Pupils swap sensor boards on a robot by hand. The pin that holds them is needed 40,000 times a year.

It goes into a 4.9 mm hole in a 3 mm acrylic sheet, from above, and must come out again many times. Up to four pins hold one unit, which may take no more than 60 N to fit or remove.

Above the sheet it carries either a 1.6 mm circuit board with a 5.1 mm hole or a 3 mm plate with a 5.2 mm hole. Screw heads project 1 mm below the plate and must not touch the sheet. A push-on bush, 4 mm high, holds board or plate down. The bush fits the toy-brick cross axle: 4.8 mm over the tips, with arms 1.8 mm wide. Sliding it takes up to 27 N.

The sheet's thickness varies slightly, and the pin shouldn't rattle.

Repeated snapping calls for a springy, slippery plastic, so the pin is moulded in acetal.

Below the collar a 3 mm slit divides the 4.7 mm shank into two prongs. Each has a barb standing 0.3 mm beyond the hole's edge. The barbs are only 2 mm wide, so their corners close inside the round hole as well. Their 25 degree backs let the pin pull out again, and bear on sheets from 2.9 mm, so that the pin doesn't rattle. Barbs 0.15 mm lower would first touch at 3.05 mm, and leave 0.05 mm of play in a 3.0 mm sheet and 0.15 mm in a 2.9 mm one. They would bend the prongs over a longer length, at 7 to 12 N a pin, but the higher ones still keep within the 60 N: I estimate 2.4% strain in a prong and 8 to 14 N a pin, so 56 N at most for four. Both are to be tested.

The collar is 6.2 mm across and 1.6 high, which keeps the 1 mm screw heads off the sheet. The cross axle above it is 6.5 mm long. The bush sits on it fully over a board, and for 3.5 mm over the thicker plate.

The mould parts along the pin's axis, across the slit, so the barbs need no slides.

The part in CadQuery (millimetres):

```python
"""Brick pin. The collar stands on z = 0; below it two prongs snap under the deck, above it stands the axle.
Each prong gives 0.32 at 2.4% strain; the pin goes in, and comes out again, at 8 to 14 N."""

import math
import cadquery as cq

EDGE = 0.3  # chamfer on turned ends
BRICK_AXLE = 4.8
BRICK_HOLE = 4.9
INSIDE_R = 0.6
DECK_T = 3
PIN_COLLAR_D, PIN_COLLAR_H, PIN_END, AXLE_L, AXLE_ARM = 6.2, 1.6, 7, 6.5, 1.8
PIN_SHANK, PIN_SLIT, PIN_BARB, BARB_W, BARB_LAND, BARB_BACK = 4.7, 3, 0.3, 2, 0.3, 25  # under the deck; the barb's back in degrees


def turned(profile):
    """Revolves a closed (r, z) profile about Z."""
    return cq.Workplane("XZ").polyline(profile).close().revolve(360, (0, 0), (0, 1))


r, barb, slope = PIN_SHANK / 2, BRICK_HOLE / 2 + PIN_BARB, math.tan(math.radians(BARB_BACK))
crest = -DECK_T - PIN_BARB / slope + 0.1  # the barb's back bears on a sheet from 2.9 thick; a thinner one leaves play
nose = [(r - EDGE, -PIN_END), (0, -PIN_END)]

# The barbs are narrow, so that their corners close inside the hole too
barbs = turned(
    [(0, 0), (r, 0), (r, crest + (barb - r) / slope), (barb, crest), (barb, crest - BARB_LAND), *nose]
).intersect(
    cq.Workplane("XY", origin=(0, 0, -PIN_END)).rect(2 * barb, BARB_W).extrude(PIN_END)
)
body = turned(
    [(0, PIN_COLLAR_H), (PIN_COLLAR_D / 2, PIN_COLLAR_H), (PIN_COLLAR_D / 2, 0), (r, 0), (r, crest - BARB_LAND), *nose]
)
slit = (
    cq.Workplane("XZ", origin=(0, 0, -PIN_END))
    .rect(PIN_SLIT, 2 * PIN_END)
    .extrude(PIN_COLLAR_D, both=True)
    .edges("|Y")
    .fillet(INSIDE_R)
)

# Two bars with round tips
top = cq.Workplane("XY", origin=(0, 0, PIN_COLLAR_H))
cross = (
    top.rect(BRICK_AXLE + 1, AXLE_ARM)
    .extrude(AXLE_L)
    .union(top.rect(AXLE_ARM, BRICK_AXLE + 1).extrude(AXLE_L))
)
axle = top.circle(BRICK_AXLE / 2).extrude(AXLE_L).faces(">Z").edges().chamfer(EDGE).intersect(cross)

result = body.union(barbs).cut(slit).union(axle)
```
